Grip is the job of this part: it is the outside of the short foot on a climbing prosthesis, and is replaced when worn.

Datum: ankle axis, sole level; x rearward, z up.

- **Keel inside:** aluminium, x −73.5 to 60, z −121.5 to −104, up to 25 mm wide. Keel and grip part are replaced together.
- **Lever from above:** 25.8 × 11 mm, enters the keel at x −34.3.
- **Two M6 screws:** at x −40.3 and −28.3, heads 10 mm wide; reached from below.
- **Loads:** 1 kN on a 10 mm ledge under the tip of the toe; 1 kN on the heel, also on uneven rock.
- **Room:** 165 mm long, 50 mm wide.
- Wet, gritty rock, −10 to 40 °C.
- 100 a year, besides replacements.

Soft natural rubber grips rock, and moulding it round the primed keel gives a bond over the whole surface. Two mould halves form the outside, with slides for the hollows and the sole.

The foot is a wedge 149 mm long and 43 mm wide, narrow at the toe for small holds. Under the tip, about 4 mm of rubber lies between keel and ledge: enough to grip, thin enough to stay firm.

The heel has to settle on uneven rock. A 22 mm wide vault runs under the keel, with a 2.2 mm cleft on each side, so two claws stand free. Their raised treads lie outside the clefts, and load therefore bends them outward.

From above, the heel is hollow down to a thin cover over the keel, which saves mass. A slot lets the lever in, and a well from below opens the way to both screws. Grooves round the heel and shallow cells texture the walls.

The model, in CadQuery:

```python
"""Shoe."""

import math
import cadquery as cq

LINK_T = 11
LEAD_IN = 0.3
DIMPLE_DEPTH, DIMPLE_MARGIN, DIMPLE_SHARE = 0.35, 4, 0.6  # share: a cell's width against the pitch
SHOE_PITCH = 6.4
LINK_HUB_R, LINK_EDGE_R = 29.5, 4
LINK_BACK_FROM = -14  # angle on the hub where the rear edge leaves it
LINK_BACK = [(168, -31), (20, 45)]  # radius and sweep of each arc; both edges sweep into the upright tenon without a notch
LINK_FRONT = [(296, -11), (90, -19), (14, 30)]
SHOE_SCREW_PITCH = 12  # evenly about the tenon's middle, where it is bent least
SHOE_ROWS = [(-123, -74, 67, 10.5, 27.5), (-122, -76.7, 69.5, 12.5, 29.8), (-120, -77.8, 70.8, 13.5, 31), (-117, -76.3, 70.2, 14, 31),
             (-110, -70, 66.5, 14.5, 30), (-100, -61.5, 60, 15.5, 27.5), (-90, -54, 53, 16.5, 24), (-80, -47.5, 46, 17, 20)]
SHOE_TAPER, TOE_BLUNT, TOE_FADE = 1.7, 5, 8  # the toe is so much fuller, which fades by that power towards the heel
SHOE_TOP = [(-62, -84.5), (-51, -85), (-43, -87.3), (-28, -96.5), (-16, -102.5), (-3, -104.7), (10, -101.8), (23, -95.7), (36, -90), (50, -86), (62, -84.5)]
SHOE_RIM_R = 1.5
HOLLOW_X, HOLLOW_L, HOLLOW_W, HOLLOW_FRONT, HOLLOW_CORNER_R = 10, 69, 27, -14, 2.5
HOLLOW_R = 2
HEEL_GROOVES, HEEL_GROOVE_SLOPE = [-2, 29], 28  # where each meets the sole's edge
GROOVE_W, GROOVE_DEPTH = 4.4, 1.8
SOLE_Z, SOLE_T = SHOE_ROWS[0][0], 1.5
SOLE_FROM = -67
CLEFT_FROM, CLEFT_TO, CLEFT_Y, CLEFT_W, CLEFT_TOP, CLEFT_ROOT_R = 12, 55, 11, 2.2, -113, 0.8
CLAW_PLAN = [(SOLE_FROM, 1.2, 1), (SOLE_FROM, 4.8, 1.5), (28, 19.5, 110), (CLEFT_TO, 13.9, 0.8), (CLEFT_TO, 12.3, 0.6), (28, 14.2, 150), (4, 12.3, 20), (-20, 1.2, 20)]  # x, y, corner radius
VAULT_FROM, VAULT_TO = 2, 62
SCREW_WELL_D = 11.6
KEEL_COVER, KEEL_BLOCK_TOP, KEEL_EDGE_R = 1.5, -104, 1.5
KEEL_BOTTOM = SOLE_Z + KEEL_COVER
KEEL_PLAN = [(-73.5, 3.2, 3), (-60, 7.4, 40), (-24, 12.8, 40), (10, 8.8, 100), (60, 5, 4)]  # half of it: x, y, corner radius
KEEL_NOSE = [(-74, -116.8), (-51, KEEL_BLOCK_TOP)]  # its top in the side view, ahead of the mortise
KEEL_CHIN, KEEL_CHIN_R = [(-74, -118.5), (-50, KEEL_BOTTOM)], 20  # its underside rises to the tip, and leaves 4 of rubber where the toe edges
KEEL_TAIL, KEEL_ROOT_R = [(-17.5, KEEL_BLOCK_TOP), (-15, -108.5), (61, -110)], 5.5
KEEL_RISE, KEEL_RISE_R = [(-15, KEEL_BOTTOM), (61, -118)], 100  # its underside behind the mortise; the taper leaves an even 130 MPa under 1 kN on the heel
KEEL_HOLES, KEEL_HOLE_D = (-58, 49, 55), 3.6
MORTISE_PLAY = 0.04


def polar(radius, angle, centre=(0, 0)):
    turn = math.radians(angle)
    return cq.Vector(centre) + cq.Vector(radius * math.cos(turn), radius * math.sin(turn), 0)


def arc_chain_end(start, heading, arcs):
    """Where arcs end that flow one from the other, each given by its radius and its sweep to the left."""
    for radius, sweep in arcs:
        inward = heading + math.copysign(90, sweep)
        centre = polar(radius, inward, start)
        start, heading = polar(-radius, inward + sweep, centre), heading + sweep
    return start


def rounded(plane, corners):
    """A closed outline through corners, each given by x, y and its radius."""
    outline = plane
    for k, (x, y, radius) in enumerate(corners):
        corner = cq.Vector(x, y, 0)
        back, on = ((cq.Vector(corners[i][0], corners[i][1], 0) - corner).normalized() for i in (k - 1, (k + 1) % len(corners)))
        half = back.getAngle(on) / 2
        start, end = (corner + way * (radius / math.tan(half)) for way in (back, on))
        outline = outline.lineTo(start.x, start.y) if k else outline.moveTo(start.x, start.y)
        if radius:
            middle = corner + (back + on).normalized() * (radius / math.sin(half) - radius)
            outline = outline.threePointArc((middle.x, middle.y), (end.x, end.y))
    return outline.close()


def row_at(rows, z):
    """The row at any height, on smooth curves that pass through the given rows and never overshoot them."""
    k = min(max(sum(row[0] <= z for row in rows) - 1, 0), len(rows) - 2)
    step = rows[k + 1][0] - rows[k][0]
    t = (z - rows[k][0]) / step

    def slope(i, column):
        rates = [(b[column] - a[column]) / (b[0] - a[0]) for a, b in zip(rows[max(i - 1, 0):], rows[max(i - 1, 0) + 1:i + 2])]
        return rates[0] if len(rates) == 1 else 2 * rates[0] * rates[1] / sum(rates) if rates[0] * rates[1] > 0 else 0

    return z, *((1 + 2 * t) * (1 - t) ** 2 * rows[k][c] + t * (1 - t) ** 2 * step * slope(k, c)
                + t * t * (3 - 2 * t) * rows[k + 1][c] + t * t * (t - 1) * step * slope(k + 1, c) for c in range(1, len(rows[0])))


def even_steps(curve, start, end, step, first=0.0):
    """The parameters at which a curve has gone equal distances."""
    fine = [start + (end - start) * k / 240 for k in range(241)]
    points = [curve(t) for t in fine]
    run = [0]
    for a, b in zip(points, points[1:]):
        run.append(run[-1] + (b - a).Length)
    found = []
    while first < run[-1]:
        k = sum(gone <= first for gone in run) - 1
        found.append(fine[k] + (fine[k + 1] - fine[k]) * (first - run[k]) / (run[k + 1] - run[k]))
        first += step
    return found


def shoe_point(z, turn):
    """A point on the shoe's wall; turn runs from 0 at the toe to 180 at the heel."""
    _, toe, heel, slim, full = row_at(SHOE_ROWS, z)
    along = (1 - math.cos(math.radians(turn))) / 2
    return cq.Vector(toe + (heel - toe) * along, (slim + (full - slim) * along ** SHOE_TAPER + TOE_BLUNT * (1 - along) ** TOE_FADE) * math.sin(math.radians(turn)), z)


def wall_loft(point, bottom, top, step):
    """A solid through level sections of a wall that is alike on both sides."""
    heights = even_steps(lambda z: point(z, 180), bottom, top, step)
    heights = [bottom + (z - bottom) * (top - bottom) / (heights[-1] - bottom) for z in heights]
    turns = list(range(0, 181, 10))
    sections = []
    for z in heights:
        rate = (point(z, 0.1) - point(z, 0)).y * 10, (point(z, 180) - point(z, 179.9)).y * 10
        half = cq.Edge.makeSpline([point(z, turn) for turn in turns], tangents=[cq.Vector(0, r, 0) for r in rate], parameters=turns, scale=False)
        sections.append(cq.Wire.assembleEdges([half, half.mirror("XZ")]))
    return cq.Solid.makeLoft(sections)


def above(line, height=400):
    """All that lies above a curve of the side view."""
    return (
        cq.Workplane("XZ")
        .moveTo(*line[0])
        .spline(line[1:], includeCurrent=True)
        .lineTo(line[-1][0], height)
        .lineTo(line[0][0], height)
        .close()
        .extrude(60, both=True)
    )


def dimples(point, bottom, top, pitch, wanted):
    """Shallow round cells in staggered rows over a wall, on both sides, wherever wanted(point) holds."""
    radius = pitch * DIMPLE_SHARE / 2
    cells = []
    for row, z in enumerate(even_steps(lambda z: point(z, 90), bottom, top, pitch * math.sin(math.radians(60)))):
        for turn in even_steps(lambda turn: point(z, turn), 0, 180, pitch, pitch / 2 * (1 + row % 2)):
            at = point(z, turn)
            normal = (point(z + 0.1, turn) - at).cross(point(z, turn + 0.1) - at).normalized()
            if at.y > radius + 0.5 and wanted(at):
                for side in (1, -1):
                    out = cq.Vector(normal.x, side * normal.y, normal.z)
                    foot = cq.Vector(at.x, side * at.y, z) - out * DIMPLE_DEPTH
                    cells.append(cq.Solid.makeCone(radius - DIMPLE_DEPTH * 0.6, radius + DIMPLE_DEPTH * 0.6, 2 * DIMPLE_DEPTH, foot, out))
    return cq.Compound.makeCompound(cells)


def side_distance(line):
    """How far a point lies above (+) or below (-) a curve of the side view."""
    points = cq.Edge.makeSpline([cq.Vector(p) for p in line]).positions([k / 150 for k in range(151)])

    def distance(at):
        near = min(points, key=lambda p: (p.x - at.x) ** 2 + (p.y - at.z) ** 2)
        return math.copysign(math.hypot(near.x - at.x, near.y - at.z), at.z - near.y)

    return distance


# the link is the lever that enters the keel; its front and back edges end in the tenon
TENON_FRONT = arc_chain_end(polar(LINK_HUB_R, 180), 270, LINK_FRONT).x
TENON_BACK = arc_chain_end(polar(LINK_HUB_R, LINK_BACK_FROM), LINK_BACK_FROM - 90, LINK_BACK).x
TENON_X, TENON_L = (TENON_BACK + TENON_FRONT) / 2, TENON_BACK - TENON_FRONT


def slanted(start, end, offset):
    """A workplane along two points of the side view, facing up, and so far above them."""
    along = cq.Vector(end[0] - start[0], 0, end[1] - start[1])
    plane = cq.Plane(origin=(start[0], 0, start[1]), xDir=along, normal=along.cross(cq.Vector(0, 1, 0)))
    return cq.Workplane(plane).workplane(offset=offset)


def make_keel():
    """It carries toe and heel; the rubber is bonded to it on a primer, and keys through its holes."""
    around = [*((x, -y, radius) for x, y, radius in KEEL_PLAN), *reversed(KEEL_PLAN)]
    radii = {KEEL_TAIL[1]: KEEL_ROOT_R, KEEL_CHIN[1]: KEEL_CHIN_R, KEEL_RISE[0]: KEEL_RISE_R}
    outline = [*KEEL_CHIN, *KEEL_RISE, *reversed(KEEL_NOSE + KEEL_TAIL)]
    side = rounded(cq.Workplane("XZ"), [(x, z, radii.get((x, z), 0)) for x, z in outline]).extrude(30, both=True)
    keel = (
        rounded(cq.Workplane("XY", origin=(0, 0, KEEL_BOTTOM)), around)
        .extrude(KEEL_BLOCK_TOP - KEEL_BOTTOM)
        .intersect(side)
    )
    underside = [face for face in keel.faces().vals() if face.normalAt().z < -0.9]
    edges = [e for face in underside for e in face.Edges()]
    keel = keel.newObject([e for e in edges if sum(e.isSame(other) for other in edges) == 1]).fillet(KEEL_EDGE_R)
    holes = (
        cq.Workplane("XY", origin=(0, 0, KEEL_BLOCK_TOP))
        .pushPoints([(x, 0) for x in KEEL_HOLES])
        .circle(KEEL_HOLE_D / 2)
        .extrude(SOLE_Z - KEEL_BLOCK_TOP)
    )
    return keel.cut(holes)


def heel_groove(start):
    """A V-groove that climbs round the heel in a slanted plane, and fades out at the sole's edge."""
    rise = math.tan(math.radians(HEEL_GROOVE_SLOPE))
    edge_z = SHOE_ROWS[2][0]
    points = []
    for turn in range(180, 0, -6):
        z = edge_z
        for _ in range(20):
            z = edge_z + (shoe_point(max(z, edge_z), turn).x - start) * rise
        if z < edge_z - 3:
            break
        fade = max(0, 1 - (z - edge_z + 3) / 7)
        at = shoe_point(max(z, edge_z), turn)
        points.append(cq.Vector(at.x, at.y + (GROOVE_DEPTH + 0.5) * fade ** 2, z))
    path = cq.Edge.makeSpline([cq.Vector(p.x, -p.y, p.z) for p in reversed(points[1:])] + points)
    normal = cq.Vector(-rise, 0, 1).normalized()
    heading = path.tangentAt(0)
    return (
        cq.Workplane(cq.Plane(origin=path.positionAt(0), xDir=heading.cross(normal), normal=heading))
        .polyline([(-GROOVE_DEPTH, 0), (GROOVE_DEPTH, -GROOVE_W), (GROOVE_DEPTH, GROOVE_W)])
        .close()
        .sweep(path)
    )


def shoe_skin():
    """The shoe's outside, as a full body."""
    top = side_distance(SHOE_TOP)
    grooves = [side_distance([polar(k, HEEL_GROOVE_SLOPE, (start, SHOE_ROWS[2][0])) for k in (-20, 80)]) for start in HEEL_GROOVES]

    def on_rubber(at):
        return top(at) < -DIMPLE_MARGIN and all(abs(groove(at)) > GROOVE_W for groove in grooves) and abs(at.y) > LINK_T / 2 + 1

    skin = (
        cq.Workplane(obj=wall_loft(shoe_point, SOLE_Z, SHOE_ROWS[-1][0], 2))
        .cut(above(SHOE_TOP))
        .faces(">Z")
        .edges()
        .fillet(SHOE_RIM_R)
    )
    for start in HEEL_GROOVES:
        skin = skin.cut(heel_groove(start))
    return skin.cut(dimples(shoe_point, SHOE_ROWS[3][0] + 1, SHOE_ROWS[-1][0], SHOE_PITCH, on_rubber))


def hollow_plan(plane):
    """An ellipse about the plane's origin, cut off straight at the front, with rounded corners."""
    long, wide, front = HOLLOW_L / 2, HOLLOW_W / 2, HOLLOW_FRONT - HOLLOW_X

    def corner(turn):
        """Where a corner's arc touches the ellipse, the way out from there, and the arc's centre."""
        c, s = math.cos(math.radians(turn)), math.sin(math.radians(turn))
        touch, out = cq.Vector(long * c, wide * s, 0), cq.Vector(wide * c, long * s, 0).normalized()
        return touch, out, touch - out * HOLLOW_CORNER_R

    low, high = 90, 180
    for _ in range(50):
        turn = (low + high) / 2
        if corner(turn)[2].x > front + HOLLOW_CORNER_R:
            low = turn
        else:
            high = turn
    touch, out, centre = corner(turn)
    middle = centre + (out + cq.Vector(-1, 0, 0)).normalized() * HOLLOW_CORNER_R
    return (
        plane.moveTo(touch.x, -touch.y)
        .ellipseArc(long, wide, -turn, 0)
        .ellipseArc(long, wide, 0, turn)
        .threePointArc((middle.x, middle.y), (front, centre.y))
        .lineTo(front, -centre.y)
        .threePointArc((middle.x, -middle.y), (touch.x, -touch.y))
        .close()
    )


def shoe_hollows():
    """What is open from above: the slot for the link, and the hollow of the heel, whose floor follows the keel."""
    top = SHOE_ROWS[-1][0] + 20
    heel = (
        hollow_plan(cq.Workplane("XY", origin=(HOLLOW_X, 0, top)))
        .extrude(KEEL_BOTTOM - top)
        .intersect(slanted(*KEEL_TAIL[1:], KEEL_COVER).rect(300, 300).extrude(100))
        .faces("<Z")
        .edges()
        .fillet(HOLLOW_R)
    )
    play = MORTISE_PLAY + LEAD_IN
    slot = (
        cq.Workplane("XY", origin=(TENON_X, 0, KEEL_BLOCK_TOP))
        .rect(TENON_L + 2 * play, LINK_T + 2 * play)
        .extrude(top - KEEL_BLOCK_TOP)
        .edges("|Z")
        .fillet(LINK_EDGE_R + play)
    )
    return heel.union(slot)


def shoe_clefts():
    """What is open from below: the vault under the keel, the clefts beside the claws, and the wells for the screws."""
    bottom = SOLE_Z - 2 * SOLE_T
    vault = (
        cq.Workplane("XY", origin=((VAULT_FROM + VAULT_TO) / 2, 0, CLEFT_TOP))
        .slot2D(VAULT_TO - VAULT_FROM, 2 * CLEFT_Y)
        .extrude(bottom - CLEFT_TOP)
        .intersect(slanted(*KEEL_RISE, -KEEL_COVER).rect(300, 300).extrude(-100))
    )
    clefts = (
        cq.Workplane("XY", origin=((CLEFT_FROM + CLEFT_TO) / 2, 0, CLEFT_TOP))
        .pushPoints([(0, side * CLEFT_Y) for side in (-1, 1)])
        .slot2D(CLEFT_TO - CLEFT_FROM, CLEFT_W)
        .extrude(bottom - CLEFT_TOP)
    )
    wells = (
        cq.Workplane("XY", origin=(TENON_X, 0, KEEL_BOTTOM))
        .slot2D(SHOE_SCREW_PITCH + SCREW_WELL_D, SCREW_WELL_D)
        .extrude(bottom - KEEL_BOTTOM)
    )
    return vault.union(clefts).edges(">Z").fillet(CLEFT_ROOT_R).union(wells)


def sole():
    """The raised faces of the two claws."""
    return rounded(cq.Workplane("XY", origin=(0, 0, SOLE_Z)), CLAW_PLAN).extrude(-SOLE_T).mirror("XZ", union=True)


shoe = shoe_skin().union(sole())
for room in (make_keel(), shoe_hollows(), shoe_clefts()):
    shoe = shoe.cut(room)

result = shoe
```
